The side booms of a weeding platform fold up by 90°, and two of these parts carry each hinge sleeve on its boom beam. From the hinge's axis, with the boom lowered, the beam's top lies 40 mm down. A 7.9 mm pad lies on it from 11 to 141 mm outboard. The sleeve is 49.9 in diameter and 40 long, between fixed lugs 50.8 apart. Inboard, a fixed beam's top also lies 40 below the axis and must stop the raised boom. A 10 mm lock pin then passes through the lugs, 52 inboard of the axis and 25 above it. The laden boom pulls each part outward with 11 kN. That makes 96 parts a year.

Sleeve, stop and lock all lie in one plane, so a flat profile can hold them. I laser-cut it from 6.35 mm S355; two fit side by side between the lugs.

The sole is 110 long and sits on the pad. The pull acts 32 above it: 11 kN × 32.1 mm is 353 N m, or 28 MPa along the sole. A short toe drops in front of the pad and stays 1 mm above the beam.

The inboard edge is straight and 40 from the axis. Turned up by 90°, it lands flat on the fixed beam and stops the boom. The corner below it has a radius of 42, nearly centred on the axis, so it swings past that beam without touching.

The sleeve's hole is 50.2. The lock hole is 10.8, placed 25 outboard and 52 up, which turns to 52 inboard and 25 up when the boom is raised.

The model, in CadQuery:

```python
"""Hinge knuckle. Its nose lands on the middle beam when the boom is upright."""

import cadquery as cq

T_LUG = 6.35
T_EAR = 7.94
LOCK_BORE = 10.8
SLEEVE_D = 50
HINGE_RISE = 40
KNUCKLE_TAIL = 120
LOCK_HOLE = (25, 52)

sole = T_EAR - HINGE_RISE

# corners (x, y) or (x, y, radius)
corners = [
    (-HINGE_RISE, -HINGE_RISE + 1, HINGE_RISE + 2),
    (10, -HINGE_RISE + 1),
    (10, sole),
    (KNUCKLE_TAIL, sole),
    (KNUCKLE_TAIL, sole + 14, 4),
    (42, 72, 14),
    (-HINGE_RISE, 72, 8),
]

result = cq.Workplane("XY").polyline([c[:2] for c in corners]).close().extrude(T_LUG)
for x, y, radius in (c for c in corners if len(c) == 3):
    corner = cq.selectors.NearestToPointSelector((x, y, T_LUG / 2))
    result = result.edges("|Z").edges(corner).fillet(radius)

result = (
    result.faces(">Z")
    .workplane(origin=(0, 0, 0))
    .pushPoints([(0, 0)])
    .hole(SLEEVE_D + 0.2)
    .pushPoints([LOCK_HOLE])
    .hole(LOCK_BORE)
)
```
